A lever closes each pole of a breaker: links push its front end down, and its rear end lifts the contact rod. The datum is the pivot's axis.

- **Pivot:** a 10 mm pin between two lugs 11 mm apart, with a bush 12 mm outside and 10 mm long.
- **Front:** a 10 mm pin with the same bush, 74 mm from the pivot, between two links 11 mm apart.
- **Rear:** a 10 mm pin in the rod's fork, 10.5 mm wide, with 14.5 mm of room above the pin's axis. The rod moves straight up, 71 mm behind the pivot. This lever alone keeps the rod's foot on that line, within 0.3 mm.
- **Swing:** 5 degrees either side of level, in about 30 ms.
- **Load:** 3.1 kN down at the rear pin.
- **Room:** 32 mm above and below the pivot.
- **Life:** 10,000 operations, dry air.
- **Number:** 6,000 a year.

The rod moves in a straight line while the lever's end moves in an arc. Because the swing is even about level, the two differ by only 71 / cos 5° - 71 = 0.27 mm. I make the rear eye 10 mm wide and just 0.3 mm longer than round, so the pin never jams and the rod's foot stays on its line.

A round bush does not suit that eye, whose pin must slide a little under 3.1 kN. The lever is therefore nitrided, which gives it a hard surface. The other two eyes are reamed to 12 mm for bushes.

It is a flat bar 10 mm thick, which fits fork, lugs and links. It is 30 mm deep at the pivot, where bending is greatest, and tapers to 22 mm at the ends. Through the pivot's hole the stress is 3100 x 71 / 1404 mm³ = 157 MPa, low for heat-treated 42CrMo4.

A constant thickness lets its outline be laser-cut from plate. The rear eye is milled to size before nitriding, because a laser's cut through 10 mm is too rough for a sliding pin and too inexact for those 0.3 mm.

CAD program (OpenSCAD, mm):

```openscad
// Rocker. It swings evenly about level, so that its rear eye keeps the rod's foot on the pole's axis; that eye is longer than round only by the rise of its arc.

$fn = 96;

POLE_Y = 305;
ROCKER = [234, 32];
PIN_D = 10;
EYE_SEAT_D = PIN_D + 2;
ARM_T = 10;
ROCKER_FRONT = 74;
ROCKER_SWAY = 0.3;
ROCKER_W = 30;
ROCKER_END_W = 22;

ROCKER_REAR = POLE_Y - ROCKER[0];
ROCKER_EYE = [ROCKER_REAR, ROCKER_REAR + ROCKER_SWAY];

// Two circles and the tangents between them: the outline of a link or lever.
module link(p, r, q, s) {
    hull() {
        translate(p) circle(r);
        translate(q) circle(s);
    }
}

linear_extrude(ARM_T)
    difference() {
        union() {
            for (end = [-ROCKER_FRONT, ROCKER_REAR])
                link([0, 0], ROCKER_W / 2, [end, 0], ROCKER_END_W / 2);
        }
        for (x = [0, -ROCKER_FRONT])
            translate([x, 0]) circle(d = EYE_SEAT_D);
        link([ROCKER_EYE[0], 0], PIN_D / 2, [ROCKER_EYE[1], 0], PIN_D / 2);
    }
```
